Along each side of a benchtop filling machine's deck a low barrier keeps spilled liquid and rolling tubes on the deck, while the operator still sees what lies behind it. It stands on the deck and is held from outside by M5 screws in two corner brackets: the threads are 14 and 49 mm above the deck, in two columns 524 mm apart, and at each end it must also cover the edge of a 6 mm cross strip that ends 18 mm beyond the threads. The brackets' faces are 11.5 mm in from the deck's edge, an operator reaching over may push with 50 N at mid-length, watery reagents and oils splash it, and 300 are needed a year.

Seeing through it asks for a clear sheet, and acrylic stands watery reagents and oils. I cut it by laser as a plain strip, 560 x 65 mm: 524 between the screws plus 18 at each end, which just covers the cross strips.

A strip set dry doesn't hold a spill: liquid creeps out under its cut edge and between its inner face and the cross strips' ends. So before the screws go in, it gets a 3 mm bead of neutral-cure silicone under its whole length and up the end of each cross strip. Such a bead has a section of 7 mm², enough to fill a gap of 0.7 mm under the 10 mm foot, and where the gap is less, the rest squeezes out along it.

Until the bead has cured, the strip is held only near its ends, so the push sets the thickness. At 10 mm, 50 N in the middle gives 50 x 524 / 4 = 6,550 N mm on a section modulus of 65 x 10² / 6 = 1,083 mm³, or 6 MPa. It bows about 9 mm and springs back. A 6 mm strip would bow more than four times as far. Ten millimetres also stay inside the deck's edge. Once cured, the bead holds the foot, and the strip can only twist. 50 N on its top edge puts 50 x 65 / 2 = 1,625 N mm into each half, which turns it by 1,625 x 262 / (1,100 MPa x 19,600 mm⁴) = 0.02 rad. The top leans 1.3 mm and the 10 mm foot lifts 0.2 mm at one side, which the silicone squeezed out along it can follow.

The four holes are 6 mm for M5 screws. The play lets the acrylic expand, and the screws are only made snug, so that the holes don't crack.

CAD program (CadQuery, mm):

```python
"""Side guard, drawn lying flat: x along it from mid-length, y up from the deck, z through its thickness."""

import cadquery as cq

GUARD_H, GUARD_SIDE_T, GUARD_END_T, GUARD_Y = 65, 10, 6, (80, 640)
CORNER_HOLE = 12
GUARD_SCREW_Z = (14, 49)


def mirrored(points):
    return [(s * p[0], *p[1:]) for s in (-1, 1) for p in points]


GUARD_L = GUARD_Y[1] - GUARD_Y[0]
SIDE_STRIP_HOLES = mirrored([(GUARD_L / 2 - GUARD_END_T - CORNER_HOLE, z) for z in GUARD_SCREW_Z])

result = (
    cq.Workplane("XY")
    .center(0, GUARD_H / 2)
    .rect(GUARD_L, GUARD_H)
    .extrude(GUARD_SIDE_T)  # fitted on a bead of silicone, which is left out
    .cut(cq.Workplane("XY").pushPoints(SIDE_STRIP_HOLES).circle(6 / 2).extrude(GUARD_SIDE_T))
)
```
